- Holds a frameless motor behind a gear, and separates it from the grease.
- Datum: rear face of the fixed gear ring, z = 0, z running back.
- Gear ring: Ø49.99, z = -6 to 0. Eight M2.5 screws on Ø45 at 22.5° + 45° steps clamp it forwards, at 2.4 kN each, and are tightened from behind. Two Ø2.5 dowels at 0° and 180° stand 4.2 proud of it.
- A flexing cup within Ø36.3 ends at z = 0.
- An O-ring 38 x 1 seals against the gear ring's rear face.
- Shaft seal Ø14, z = 1 to 4. Ball bearing 8 x 14 x 4, z = 4.5 to 8.5, takes thrust both ways.
- Rotor bore Ø18 starts at z = 6.5.
- Stator Ø38, z = 6.5 to 20.5; 0.8 N m, about 25 W of heat. Its end turns, within Ø34, reach forward to z = 3.5. A Ø2.5 x 8 pin, 19.6 from the axis at 7°, z = 12.5 to 20.5, keys it to both housings.
- Rear housing: bore Ø40, face at z = 16, four M2.5 on Ø45 at 0° + 90° steps.
- The bearing must lie within 0.012 of the gear ring's axis.
- 2,000 a year; outside diameter up to 60.

Bearing and gear ring must share an axis, so their seats, Ø14.005 and Ø50, are bored in one chucking. I turn the housing from 6061-T6, which also carries the stator's heat outwards.

A partition divides grease from motor. The bearing's boss is Ø16.8, so it fits inside the Ø18 rotor with 0.6 to spare and saves length. A lip behind the bearing and a groove for a retaining ring in front hold it both ways.

Four curved pockets milled from behind take two screw heads each, and leave 4.5 mm of metal to clamp the gear ring. The ring's pocket is 5.85 deep against a 6 mm ring, so the screws bear on the ring. The dowel holes are Ø2.6, so the dowels don't fight the pilot.

The stator sits on two Ø38.03 lands with a glue gap between. Eight outside grooves, 1 x 0.6, add surface and leave 0.9 mm of wall over the gear ring.

CAD program (CadQuery, mm):

```python
"""Motor housing.

z = 0 is its front face, 5.85 in front of the gear ring's rear face, and z runs back.
A size named ..._AT is a station, counted from 31.5 in front of that rear face. The spline is the gear ring.
"""

import math

import cadquery as cq

OD = 53
RING_T = 5
GEAR_L = 20.5
MOTOR_L = 22
GEAR_AT = RING_T
SPLINE_AT = GEAR_AT + GEAR_L
REAR_AT = SPLINE_AT + MOTOR_L
EDGE = 0.3
SEAM = 0.2
FIT = 0.03  # play of a plain pilot or a bonded seat
SLIP, CLOSE = 0.01, 0.005  # play of the pilot in the rear housing; of the ball bearing in its seat
GAP = 0.15  # left open beside a clamped part, so that the screws bear on it
PITCH = {2: 0.4, 2.5: 0.45, 3: 0.5, 4: 0.7}
TAP_DRILL = {2: 1.6, 2.5: 2.05, 3: 2.5, 4: 3.3}
CLEAR = {2: 2.2, 2.5: 2.7, 3: 3.2, 4: 4.2}
RUN_OUT = 2  # pitches drilled beyond a blind thread
HEAD_SEAT_D = 4.8  # counterbore or pocket for an M2.5 head
DOWEL_D = 2.5
DOWEL_ROOM = 0.1  # the pilots alone centre the spline and its screws carry the torque; the dowels clock it and back them up
DOWEL_SLIP = DOWEL_D + DOWEL_ROOM
DOWEL_DRILL, REAM_SHORT = 2.35, 0.6  # drilled first, and so much deeper than a blind hole is reamed
EIGHT_TURN = 22.5  # the eight screws lie clear of the dowels and of the rear housing's threads
GLAND_L = 0.8
CASE_PCD, CASE_THREAD_L = 45, 6.5  # screws and dowels that join the housings
SPLINE_OD = 50
SPLINE_W = 6
PARTITION_AT = SPLINE_AT + SPLINE_W
FRONT_BEARING = (8, 14, 4)
FRONT_BEARING_AT = 36
FRONT_SHOULDER_AT = FRONT_BEARING_AT + FRONT_BEARING[2]
PARTITION_T, PARTITION_RECESS_D, FRONT_SEAT_D = 2.3, 36.4, FRONT_BEARING[1] + CLOSE
PARTITION_BOSS_D, PARTITION_LIP_D, PARTITION_LIP_T = 16.8, 12.6, 0.8
ORING_GROOVE_ID, ORING_GROOVE_W = 38.2, 1.5  # the O-ring is stretched on the groove's inner wall, and so stays in
RETAINER_T = 0.5
RETAINER_GROOVE_D = 14.8
RETAINER_GROOVE_W = 0.7
RETAINER_AT = FRONT_BEARING_AT - RETAINER_T
RETAINER_GROOVE_AT = RETAINER_AT - FIT  # the rest of its width lies under the bearing's chamfer
STATOR_AT = 38
STATOR_OD = 38
STATOR_TURN, STATOR_PIN_R, STATOR_PIN_L, STATOR_PIN_HOLE_D = 7, 19.6, 8, 2.55  # one pin keys the stack, behind a tooth, and both housings
LAND_W = 2
GROOVES, GROOVE_PITCH, GROOVE_W, GROOVE_DEPTH = 8, 2.5, 1, 0.6
MOTOR_AT = SPLINE_AT + GAP
FIRST_GROOVE_AT = SPLINE_AT + (MOTOR_L - (GROOVES - 1) * GROOVE_PITCH) / 2
WINDING_BORE, MOTOR_SPIGOT_D, MOTOR_SPIGOT_L = 36.6, 40, 4.5
GLUE_FILM = 0.08  # between the lands, thick enough to follow the housing as it warms
GLUE_BORE = STATOR_OD + 2 * GLUE_FILM
POCKET_TURN, POCKET_ARC, POCKET_FLOOR_AT = 45, 56, 36
MOTOR_DOWEL_HOLE_L = 4.7


def turned(*corners):
    """A round piece, from corners (diameter, z) of its half section."""
    points = [(d / 2, z) for d, z in corners]
    return cq.Workplane("XZ").polyline(points).close().revolve(360, (0, 0, 0), (0, 1, 0))


def band(bore, outside, width, z=0):
    """A plain ring."""
    return turned((bore, z), (outside, z), (outside, z + width), (bore, z + width))


def rims(piece, *corners):
    """The circular edges at corners (diameter, z)."""
    return piece.edges("%CIRCLE").filter(
        lambda e: any(abs(2 * e.radius() - d) < 1e-3 and abs(e.Center().z - z) < 1e-3 for d, z in corners)
    )


def drill_depth(m, thread_length):
    return thread_length + RUN_OUT * PITCH[m]


def places(z, r, count, turn=0):
    """Hole centres along a circle."""
    return cq.Workplane("XY", origin=(0, 0, z)).polarArray(r, turn, 360, count)


def tapped_hole(at, m, length):
    """Tools for threads that run forward."""
    thread = at.circle(m / 2).extrude(-length)
    return thread.union(at.circle(TAP_DRILL[m] / 2).extrude(-drill_depth(m, length)))


def reamed_hole(at, d, length, drill=DOWEL_DRILL):
    """Tools for dowel holes that run back."""
    reamed = at.circle(d / 2).extrude(length)
    return reamed.union(at.circle(drill / 2).extrude(length + REAM_SHORT))


def arc_slot(z, r, width, arc, middle):
    """Round-ended slot along a circle."""

    def polar(radius, angle):
        a = math.radians(angle)
        return radius * math.cos(a), radius * math.sin(a)

    inner, outer = r - width / 2, r + width / 2
    first, last = middle - arc / 2, middle + arc / 2
    return (
        cq.Workplane("XY", origin=(0, 0, z))
        .moveTo(*polar(inner, first))
        .threePointArc(polar(inner, middle), polar(inner, last))
        .tangentArcPoint(polar(outer, last), relative=False)
        .threePointArc(polar(outer, middle), polar(outer, first))
        .tangentArcPoint(polar(inner, first), relative=False)
        .close()
    )


floor, lip, shoulder, back = (at - MOTOR_AT for at in (PARTITION_AT, FRONT_SHOULDER_AT, STATOR_AT, REAR_AT))
recess, wall, boss, end = floor + GLAND_L, floor + PARTITION_T, lip + PARTITION_LIP_T, back + MOTOR_SPIGOT_L
spigot, seat = MOTOR_SPIGOT_D - SLIP, STATOR_OD + FIT

housing = turned(
    (SPLINE_OD, 0), (OD, 0), (OD, back), (spigot, back), (spigot, end), (seat, end), (seat, shoulder), (WINDING_BORE, shoulder),
    (WINDING_BORE, wall), (PARTITION_BOSS_D, wall), (PARTITION_BOSS_D, boss), (PARTITION_LIP_D, boss), (PARTITION_LIP_D, lip),
    (FRONT_SEAT_D, lip), (FRONT_SEAT_D, recess), (PARTITION_RECESS_D, recess), (PARTITION_RECESS_D, floor), (SPLINE_OD, floor),
)
housing = rims(housing, (OD, 0), (OD, back)).chamfer(SEAM)
housing = rims(housing, (SPLINE_OD, 0), (spigot, end), (seat, end), (FRONT_SEAT_D, recess)).chamfer(EDGE)
housing = (
    housing
    .cut(band(seat, GLUE_BORE, end - LAND_W - boss, boss))
    .cut(band(FRONT_SEAT_D, RETAINER_GROOVE_D, RETAINER_GROOVE_W, RETAINER_GROOVE_AT - MOTOR_AT))
    .cut(band(ORING_GROOVE_ID, ORING_GROOVE_ID + 2 * ORING_GROOVE_W, GLAND_L, floor))
)

# cooling grooves with round bottoms
grooves = (
    cq.Workplane("XZ")
    .pushPoints([(OD / 2, FIRST_GROOVE_AT - MOTOR_AT + k * GROOVE_PITCH) for k in range(GROOVES)])
    .slot2D(2 * GROOVE_DEPTH, GROOVE_W)
    .revolve(360, (0, 0, 0), (0, 1, 0))
)
housing = housing.cut(grooves)

for k in range(4):
    pocket = arc_slot(back, CASE_PCD / 2, HEAD_SEAT_D, POCKET_ARC, POCKET_TURN + 90 * k)
    housing = housing.cut(pocket.extrude(POCKET_FLOOR_AT - REAR_AT))

housing = (
    housing
    .cut(places(0, CASE_PCD / 2, 8, EIGHT_TURN).circle(CLEAR[2.5] / 2).extrude(end))
    .cut(tapped_hole(places(back, CASE_PCD / 2, 4), 2.5, CASE_THREAD_L))
    .cut(reamed_hole(places(floor, CASE_PCD / 2, 2), DOWEL_SLIP, MOTOR_DOWEL_HOLE_L))
    .cut(places(end, STATOR_PIN_R, 1, STATOR_TURN).circle(STATOR_PIN_HOLE_D / 2).extrude(-STATOR_PIN_L))
)

result = housing
```
